Needed: the foot on which a small crank drive stands in its housing. 600 a year.

Datum: x = 0 and y = 0 on the drive's vertical rod, z = 0 on the housing's floor.

- The drive's upright plate has its face at x = 47, with a rebate 1 mm deep below a shoulder at z = 11. M5 screws come through it at y = -62, 4 and 70, z = 5.5, and reach 10.7 mm past the rebate's floor.
- The floor has M5 nuts at (-15, -62), (24, -62) and (24, 70). Pins elsewhere set the drive's position, so these screws must clamp without pulling it aside.
- A plastic wedge stands on the foot, over x = -18 to 7.7 and y = 18 to 86, held by M4 screws from below at (-10.5, 30) and (-10.5, 74).
- A crank sweeps a radius of 86 about y = 0, z = 105, between x = 9.5 and 31.5.
- The foot carries a drive of about 3 kg.

The load is small; what counts is that the underside and the joint edge are square, since they make the plate stand upright. The foot is milled from 6061-T6 flat bar, with underside, edges and upright holes in one set-up. The top is then faced to 11 mm, which meets the rebate's shoulder and stays 8 mm below the crank.

It measures 72 x 163 mm. One long edge enters the rebate and has three M5 threads, 13 mm deep, with 3 mm of metal above and below each.

The three holding-down holes are 6.6 mm for M5 screws. Their 0.8 mm of play all round lets the pins place the drive and the screws only clamp. The wedge's two holes are countersunk from below, so that their heads don't lift the foot off the floor. The free corners are rounded to 3 mm.

The part in CadQuery (millimetres):

```python
"""Drive foot."""

import cadquery as cq

PLATE_X = 47
PLATE_Y = (-102, 88)
REBATE, PLATE_TOE = 1, -24  # the foot lies in a rebate of the plate, against its shoulder
SOLE_T = 11
SOLE_Y = (-75, PLATE_Y[1])
SOLE_SCREWS = (-62, 4, 70)
EDGE_THREAD, EDGE_R = 13, 3  # depth of the M5 holes in the edge; radius of the free corners
PLATE_NUTS = [(-15, -62), (24, -62), (24, 70)]
PLATE_HOLE = 6.6
WEDGE_SCREWS = [(-10.5, 30), (-10.5, 74)]
PITCH = {2: 0.4, 3: 0.5, 4: 0.7, 5: 0.8, 6: 1}
CLEAR = {2: 2.4, 3: 3.4, 4: 4.5, 5: 5.5}
SINK = {3: 6.72, 4: 8.96}  # ISO 10642 heads


def tapped(d, depth):
    """A blind tapped hole along -x from x = 0, drilled three pitches deeper."""
    core, deep = (d - PITCH[d]) / 2, depth + 3 * PITCH[d]
    return (
        cq.Workplane("XY")
        .polyline([(0, 0), (-deep - 0.6 * core, 0), (-deep, core), (-depth, core), (-depth, d / 2), (0, d / 2)])
        .close()
        .revolve(360, (0, 0, 0), (1, 0, 0))
    )


def edge_screwed(span, t, screws):
    """A flat piece on z = 0 whose edge is screwed into a rebate of the drive plate."""
    edge = PLATE_X + REBATE
    piece = (
        cq.Workplane("XY", origin=(PLATE_TOE, span[0], 0))
        .box(edge - PLATE_TOE, span[1] - span[0], t, centered=False)
        .edges("|Z and <X")
        .fillet(EDGE_R)
    )
    for y in screws:
        piece = piece.cut(tapped(5, EDGE_THREAD).translate((edge, y, t / 2)))
    return piece


plain = edge_screwed(SOLE_Y, SOLE_T, SOLE_SCREWS)
foot = (
    plain.copyWorkplane(cq.Workplane("XY", origin=(0, 0, SOLE_T)))
    .pushPoints(PLATE_NUTS)
    .hole(PLATE_HOLE)
    # sunk from below; the YX plane faces down and takes (y, x)
    .copyWorkplane(cq.Workplane("YX"))
    .pushPoints([(y, x) for x, y in WEDGE_SCREWS])
    .cskHole(CLEAR[4], SINK[4], 90)
)

result = foot
```
